A pile roller lies across a paint trough and carries boards pushed over it. This is its fixed axle. Distances are from the trough's middle, the same on both sides.

- The roller turns on two plastic hubs of 10.3 mm bore, at 79 to 87 mm.
- A loose sleeve of 10.4 mm bore lies on the axle between each hub and the frame, at 87.5 to 118.8 mm, and keeps the roller in place.
- Each end lies in an upright channel 8.5 mm wide, whose floor is at 147 mm, on a flat seat that reaches from 135 mm to that floor.
- A rocking frame of 6 mm rod hooks over the axle at 119 to 125 mm. Its hooks are 8.4 mm wide inside. The axle must keep the frame central.
- Load on the roller: 170 N.
- The operator lifts the axle out by hand, one end first, to wash the roller.
- It stands just above the paint and gets wet.
- 1,000 a year.

Two diameters do the work. The hubs want 10 mm, while the channels and the frame's hooks want 8, so I turn both ends of a 10 mm bar down to 8. The shoulders lie at 119 mm and stop the frame's sides. The frame's round rod touches a shoulder only after 1.1 mm, and the axle itself can slide 0.75 mm, so the frame stays within about 2 mm of the middle.

The axle is 292.5 mm long in 294 mm between the channel floors. That play lets it tilt out, and each end still has more than 10 mm on its seat. Chamfered ends find the channels easily.

At the hubs the moment is 85 N x 58 mm = 4,900 N·mm. On a 10 mm section that is 50 MPa, and the 8 mm ends see less, so strength doesn't decide the steel. I choose free-cutting 11SMnPb30 because the piece is all turning. A 0.4 mm radius eases each shoulder's root. Zinc plating protects it from the paint.

CAD program (CadQuery, mm):

```python
"""Roller axle, drawn upright: z runs along it, and z = 0 is the trough's middle."""

import cadquery as cq

AXLE_D, AXLE_L, AXLE_CHAMFER = 10, 292.5, 0.5
JOURNAL_D, JOURNAL_R, SHOULDER_CHAMFER = 8, 0.4, 0.3  # both ends are turned down to lie in the channels
ROD_D = 6
FRAME_X = 122
ROLLER_SHOULDER_X = FRAME_X - ROD_D / 2
shoulder = ROLLER_SHOULDER_X

journal = cq.Workplane("XY").cylinder(AXLE_L, JOURNAL_D / 2).edges("%CIRCLE").chamfer(AXLE_CHAMFER)
body = cq.Workplane("XY").cylinder(2 * shoulder, AXLE_D / 2).edges("%CIRCLE").chamfer(SHOULDER_CHAMFER)

axle = (
    body.union(journal)
    .edges("%CIRCLE")
    .filter(lambda e: abs(abs(e.Center().z) - shoulder) < 1e-3 and abs(e.radius() - JOURNAL_D / 2) < 1e-3)
    .fillet(JOURNAL_R)
)

result = axle
```
